Inside a spindle barrel's 44 mm bore, this part cools the motor and carries the shaft's rear air bearing, standing against a web 69 mm behind its front face, the datum, with a 30 mm bore, two 6 mm lead notches at 15.8 mm radius, 60 and 300° from the air inlet, and 3.4 mm holes at 18 mm radius, 0, 120 and 240° from it. The 35.96 mm stator core lies at 8 to 28 mm, and its 31 mm winding ends stand out 6.5 mm, need 1.6 mm clearance and send leads rearwards; a 19×22 mm bearing sleeve, making 90 W, is centred at 50.6 mm on four 19×1.5 mm O-rings, with jets 6.75 mm each side, and an M2 screw 12.5 mm off axis holds a speed sensor at 64 mm. Water enters at 9.1 mm and leaves at 50.6 mm, 27 degrees either side of a 0.6 MPa air inlet at 60.8 mm, and at each of these three places the bore is undercut to 44.8 mm over a width of 6.2 mm, where no O-ring can seal; a jammed drill gives 0.11 N m, and 1,500 are needed yearly.

One piece holds both stator and bearing, so a single ground diameter of 43.99 mm lines them up in the barrel. CuSn12 bronze conducts heat better than stainless steel and resists the water; the jacket is turned from tube.

- **Water:** an open groove 2 mm deep and 26 mm wide covers the whole core, with 2 mm of metal between. Water runs round both sides to a milled flat opposite the ports, along it to the sleeve, round that and out.
- **Seals:** three O-rings part water from air and close both ends.
- **Core:** a 36 mm bore ends in a shoulder at 28 mm. Behind it a 34.5 mm bore clears the winding by 1.75 mm.
- **Closed end:** this holds the sleeve with 0.1 mm of float. Two 4.5 mm holes pass leads and spent air.
- **Fixing:** three M3 threads at the web take the torque, about 0.11 / (3 × 0.018) = 2 N each.

The part in CadQuery (millimetres):

```python
"""Cooling jacket."""

from math import cos, radians, sin, tan
import cadquery as cq

PILOT_FIT = 0.01  # ground lands that line the bearings up
EDGE, LEAD_IN = 0.3, 0.8  # chamfers: on edges, and where a seal enters
PITCH = {2: 0.4, 2.5: 0.45, 3: 0.5, 4: 0.7, 5: 0.8, 9.73: 0.907, 12: 1.5}
TAP_DRILL = {2: 1.6, 2.5: 2.05, 3: 2.5, 4: 3.3, 5: 4.2, 9.73: 8.8, 12: 10.5}
SEAL_W = 2
SEAL_LAND = 1
SPIGOT_L = SEAL_W + 2 * SEAL_LAND
SEAL_ROOT = 41.6
BORE = 44
WEB_Z = 108.5
WEB_BORE = 30
UNDERCUT_W = 6.2
SLEEVE_D = 19
SLEEVE_L = 22
SLEEVE_FLOAT = 0.1
JET_ROWS = (-6.75, 6.75)
DAMPERS, DAMPER_W, DAMPER_ROOT = (-9.28, -4.22, 4.22, 9.28), 1.85, 21.5  # squeezed 17%
AIR_ROOM_D, AIR_ROOM_W, WATER_ROOM_D, WATER_ROOM_W = 25.6, 1.6, 22.6, 5
SEAT_GROOVES = [*[(DAMPER_ROOT, z, DAMPER_W) for z in DAMPERS], *[(AIR_ROOM_D, z, AIR_ROOM_W) for z in JET_ROWS], (WATER_ROOM_D, 0, WATER_ROOM_W)]
SEAT_D, SEAT_HALF, SEAT_MOUTH, LIP_BORE = SLEEVE_D + 2 * SLEEVE_FLOAT, SLEEVE_L / 2 + SLEEVE_FLOAT, 13.4, 17
CLIP_BORE = 20
CLIP_GROOVE = 20.6
CLIP_GROOVE_W = 1.1
LINK_R = 13
LINK_ANGLE = 150
LINK_THREAD = 2.5
LINK_FEED_D = 1.8
LINK_FEED_AT = 8.5
WATER_HOLE = 3.5
CORE_D = 36
CORE_L = 20
CORE_Z = 47.5
JACKET_Z, JACKET_BORE, JACKET_DEPTH, REAR_LIP = 39.5, 34.5, 38.5, 1
JACKET_L, REAR_SEAT = WEB_Z - JACKET_Z, JACKET_DEPTH + REAR_LIP + SEAT_HALF
JACKET_LANDS = (1, REAR_SEAT + UNDERCUT_W / 2, REAR_SEAT + 1.5 * UNDERCUT_W + SPIGOT_L)  # between them lie water and air
WATER_ROOT, WATER_AT, WATER_W, WATER_FLAT_L = 40, 6, 26, 21
MOTOR_SCREW_R, LEAD_HOLE, LEAD_NOTCH, LEAD_R, LEAD_ANGLES = 18, 4.5, 6, 15.8, (60, 300)
SENSOR_SCREW_R = 12.5
PORT_STEP = 27


def circle(r, angles):
    return [(r * cos(radians(a)), r * sin(radians(a))) for a in angles]


MOTOR_SCREWS = circle(MOTOR_SCREW_R, range(0, 360, 120))
LINK = circle(LINK_R, [LINK_ANGLE])
LEAD_HOLES = circle(LEAD_R, LEAD_ANGLES)


def boss(d, z0, z1, points=((0, 0),)):
    return cq.Workplane("XY", origin=(0, 0, z0)).pushPoints(points).circle(d / 2).extrude(z1 - z0)


def band(d0, d1, z, width):
    return cq.Workplane("XY", origin=(0, 0, z)).circle(d1 / 2).circle(d0 / 2).extrude(width)


def drilled(d, mouth, floor, z, angle):
    """A blind hole toward the axis, ending in the drill's point."""
    return (
        cq.Workplane("XY")
        .polyline([(floor - d / 2 / tan(radians(59)), 0), (floor, d / 2), (mouth, d / 2), (mouth, 0)])
        .close()
        .revolve(360, (0, 0), (1, 0))
        .rotate((0, 0, 0), (0, 0, 1), angle)
        .translate((0, 0, z))
    )


def tapped(body, d, z, depth, points):
    """Blind threads downward from z, drilled three pitches deeper."""
    return (
        body
        .cut(boss(d, z - depth, z, points))
        .cut(boss(TAP_DRILL[d], z - depth - 3 * PITCH[d], z, points))
    )


def sleeve_seat(body, middle, feed):
    """The bore in which a journal sleeve floats, between a lip and a snap ring. Air comes in at feed from its middle."""
    mouth = middle + SEAT_MOUTH
    body = (
        body
        .cut(boss(LIP_BORE, 0, mouth))
        .cut(boss(SEAT_D, middle - SEAT_HALF, mouth))
        .cut(boss(CLIP_BORE, middle + SEAT_HALF, mouth))
        .cut(boss(CLIP_GROOVE, middle + SEAT_HALF, middle + SEAT_HALF + CLIP_GROOVE_W))
    )
    for d, z, width in SEAT_GROOVES:
        body = body.cut(boss(d, middle + z - width / 2, middle + z + width / 2))
    return (
        body
        .cut(boss(TAP_DRILL[LINK_THREAD], middle - LINK_FEED_AT, mouth, LINK))
        .cut(boss(LINK_THREAD, mouth - LINK_TAP, mouth, LINK))
        .cut(drilled(LINK_FEED_D, BORE / 2, LINK_R - EDGE, middle + feed, LINK_ANGLE))
    )


MOTOR_TAP = 8
SENSOR_TAP = 3.6
LINK_TAP = 3.7

floor = REAR_SEAT + SEAT_MOUTH
jacket = (
    boss(BORE - PILOT_FIT, 0, JACKET_L)
    .cut(boss(JACKET_BORE, 0, JACKET_DEPTH))
    .cut(boss(CORE_D, 0, CORE_Z + CORE_L - JACKET_Z))
    .cut(boss(WEB_BORE, floor, JACKET_L))
)
jacket = jacket.faces("<Z").edges().chamfer(EDGE)
jacket = jacket.faces(">Z").edges(cq.selectors.RadiusNthSelector(-1)).chamfer(LEAD_IN)  # clears the corner at the barrel's web

for z in JACKET_LANDS:
    jacket = jacket.cut(band(SEAL_ROOT, BORE, z + SEAL_LAND, SEAL_W))
jacket = jacket.cut(band(SEAL_ROOT, BORE, JACKET_LANDS[1] + SPIGOT_L, UNDERCUT_W))  # air chamber
jacket = jacket.cut(band(WATER_ROOT, BORE, WATER_AT, WATER_W))
jacket = sleeve_seat(jacket, REAR_SEAT, LINK_FEED_AT)

# opposite the ports, the water goes on to the sleeve
jacket = jacket.cut(
    cq.Workplane("XY", origin=(-WATER_ROOT / 2 - BORE / 2, 0, WATER_AT + WATER_W))
    .rect(BORE, BORE)
    .extrude(WATER_FLAT_L)
)
for angle in (180, PORT_STEP):
    outward = (cos(radians(angle)), sin(radians(angle)), 0)
    jacket = jacket.cut(
        cq.Workplane(cq.Plane(origin=(0, 0, REAR_SEAT), xDir=(0, 0, 1), normal=outward))
        .circle(WATER_HOLE / 2)
        .extrude(BORE / 2)
    )

# for leads and spent air
jacket = jacket.cut(boss(LEAD_HOLE, JACKET_DEPTH - LEAD_IN, floor, LEAD_HOLES))
jacket = jacket.cut(boss(LEAD_NOTCH, floor, JACKET_L, LEAD_HOLES))

jacket = tapped(jacket, 3, JACKET_L, MOTOR_TAP, MOTOR_SCREWS)
jacket = tapped(jacket, 2, floor, SENSOR_TAP, [(SENSOR_SCREW_R, 0)])

result = jacket
```
